A small brushed motor in a toy drives a rotor wheel through this pinion, at up to 38,400 rpm and 0.9 mN·m, in air that may be damp. The motor's plain shaft is 1 mm across and stands 5 mm out of its face; the wheel has 72 teeth of module 0.4 at 20°, with profile shift −0.45, a tip radius of 14.62 mm and a root radius of 13.62 mm, its teeth, 1.8 mm wide, float between 1.9 and 4.0 mm from the motor's face, and it must turn eight times slower. Centres are 16.2 mm apart and may be 0.1 mm off either way, and 400,000 pinions are needed a year.

An 8:1 ratio against 72 teeth gives nine teeth. So few would be undercut at the root, so the profile is shifted by +0.45, matching the wheel's −0.45.

Moulded acetal suits it: it slides well, keeps its size in damp air and costs little at this number. The tooth load is only 0.9 / 1.8 = 0.5 N.

The tip radius is 2.3 mm, which leaves 0.28 mm to the wheel's root, so the tips stay clear with the centres 0.1 mm too close.

The length of 3.4 mm covers the wheel's 1.8 mm face with at least 0.6 mm to spare at each end, so its height on the shaft isn't critical.

A 0.95 mm bore presses on the plain shaft, with a lead-in at one end. Between bore and tooth root 0.9 mm of material remains to hold the press.

The model, in CadQuery:

```python
"""Pinion. Its origin is the end away from the motor, 4.7 mm from the motor's face; z runs toward the motor, so the lead-in meets the shaft first."""

import math
import cadquery as cq

LEAD_IN = 0.3
CORELESS_MOTOR_SHAFT = 1.0  # shaft diameter
MODULE = 0.4
PINION_TEETH = 9
SHIFT = 0.45
BACKLASH = 0.16
PRESSURE_ANGLE = 20
PINION_ADDENDUM, DEDENDUM = 0.8, 1.5  # the mesh neither binds nor lets go with the centres 0.1 off
PRESS = 0.05
PINION_L = 3.4


def pin(d, z0, z1):
    """A straight hole or peg."""
    return cq.Workplane("XY", origin=(0, 0, min(z0, z1))).circle(d / 2).extrude(abs(z1 - z0))


def lead_in(d, mouth, way):
    """The chamfer at the mouth of a bore that runs up (way 1) or down (-1) from it."""
    return cq.Workplane(obj=cq.Solid.makeCone(d / 2 + LEAD_IN * 0.7, d / 2, LEAD_IN, cq.Vector(0, 0, mouth), cq.Vector(0, 0, way)))


def gear_outline(teeth, shift, addendum):
    """Involute teeth, one of them on +x; each flank is an arc through three of its points."""
    pitch_r, angle = MODULE * teeth / 2, math.radians(PRESSURE_ANGLE)
    base_r, root_r, tip_r = pitch_r * math.cos(angle), pitch_r + MODULE * (shift - DEDENDUM), pitch_r + MODULE * (shift + addendum)
    thick = MODULE * (math.pi / 2 + 2 * shift * math.tan(angle)) - BACKLASH / 2

    def spot(radius, side, tooth):
        roll = math.acos(min(base_r / radius, 1))
        turn = 2 * math.pi * tooth / teeth + side * (thick / (2 * pitch_r) + math.tan(angle) - angle - math.tan(roll) + roll)
        return radius * math.cos(turn), radius * math.sin(turn)

    start = max(base_r, root_r)
    middle = (2 * start + tip_r) / 3
    outline = cq.Workplane("XY").moveTo(*spot(root_r, -1, 0))
    for k in range(teeth):
        if root_r < start:
            outline = outline.lineTo(*spot(start, -1, k))
        outline = outline.threePointArc(spot(middle, -1, k), spot(tip_r, -1, k))
        outline = outline.lineTo(*spot(tip_r, 1, k))
        outline = outline.threePointArc(spot(middle, 1, k), spot(start, 1, k))
        if root_r < start:
            outline = outline.lineTo(*spot(root_r, 1, k))
        if k < teeth - 1:
            outline = outline.lineTo(*spot(root_r, -1, k + 1))
    return outline.close()


outline = gear_outline(PINION_TEETH, SHIFT, PINION_ADDENDUM)
pinion = (
    outline.extrude(PINION_L)
    .cut(pin(CORELESS_MOTOR_SHAFT - PRESS, 0, PINION_L))  # the trade's bore for a plain 1 mm shaft; after creep it holds about 7 mN m, and the motor gives 0.9
    .cut(lead_in(CORELESS_MOTOR_SHAFT - PRESS, PINION_L, -1))
)

result = pinion
```
